Fingers, rope ends and most of the rain must be kept out of a crane's slewing gears from above. The large gear turns about the crane's axis with a tip radius of 99 mm; the small one, of 28.5 mm tip radius, stands 121.5 mm in front, and its shaft ends in an M5 hexagon screw below the cover. A turning sleeve of 92 mm diameter rises through the cover on the main axis. The side wall that closes the gears in is a 1.5 mm steel band, whose upper edge meets this part's rim. Two threaded M6 posts stand 104 mm in front of the main axis and 48 mm to either side. There is no load beyond a leaning hand. Quantity: 150 a year.

One flat piece of 2 mm S235 is enough, laser-cut and welded to the band.

Its outline is a pear: 106 mm radius round the large gear, 50 mm round the small one, joined by tangents. Inside the 1.5 mm band, that leaves 5.5 mm round the large gear's teeth. The 50 mm nose is much wider than the small gear because the posts must stand clear of both gears and still lie well inside the edge.

The sleeve passes through a 95 mm hole with 1.5 mm all round, which lets it turn freely and keeps fingers out. Two 6.6 mm holes take the post screws, so the whole guard lifts up along the sleeve. A 30 mm hole over the small gear admits a socket to its end screw; a plug closes it in use.

The model, in build123d:

```python
"""Guard lid."""

import math
from build123d import *

SHEET_T = 2
GUARD_R = 106
GUARD_NOSE_R = 50
GUARD_CAP_HOLE = 30
MODULE = 3
PINION_TEETH = 17
WHEEL_TEETH = 64
CENTRES = MODULE * (PINION_TEETH + WHEEL_TEETH) / 2
SLEEVE_D = 92
GUARD_POSTS = [(-48, -104), (48, -104)]
CLEAR = {3: 3.4, 4: 4.5, 5: 5.5, 6: 6.6, 8: 9, 10: 11, 12: 13.5}


def polar(r, degrees):
    return r * math.cos(math.radians(degrees)), r * math.sin(math.radians(degrees))


GUARD_TANGENT = math.degrees(math.asin((GUARD_R - GUARD_NOSE_R) / CENTRES))


def pear(inset=0.0):
    """Outline of the guard round wheel and pinion."""
    (bx, by), (nx, ny) = polar(GUARD_R - inset, -GUARD_TANGENT), polar(GUARD_NOSE_R - inset, -GUARD_TANGENT)
    with BuildSketch() as outline:
        with BuildLine():
            ThreePointArc((bx, by), (0, GUARD_R - inset), (-bx, by))
            Line((-bx, by), (-nx, ny - CENTRES))
            ThreePointArc((-nx, ny - CENTRES), (0, inset - GUARD_NOSE_R - CENTRES), (nx, ny - CENTRES))
            Line((nx, ny - CENTRES), (bx, by))
        make_face()
    return outline.sketch


with BuildPart() as lid:
    extrude(pear(), amount=SHEET_T)
    for spots, d in (([(0, 0)], SLEEVE_D + 3), ([(0, -CENTRES)], GUARD_CAP_HOLE), (GUARD_POSTS, CLEAR[6])):
        with Locations(*spots):
            Hole(d / 2)

result = lid.part
```
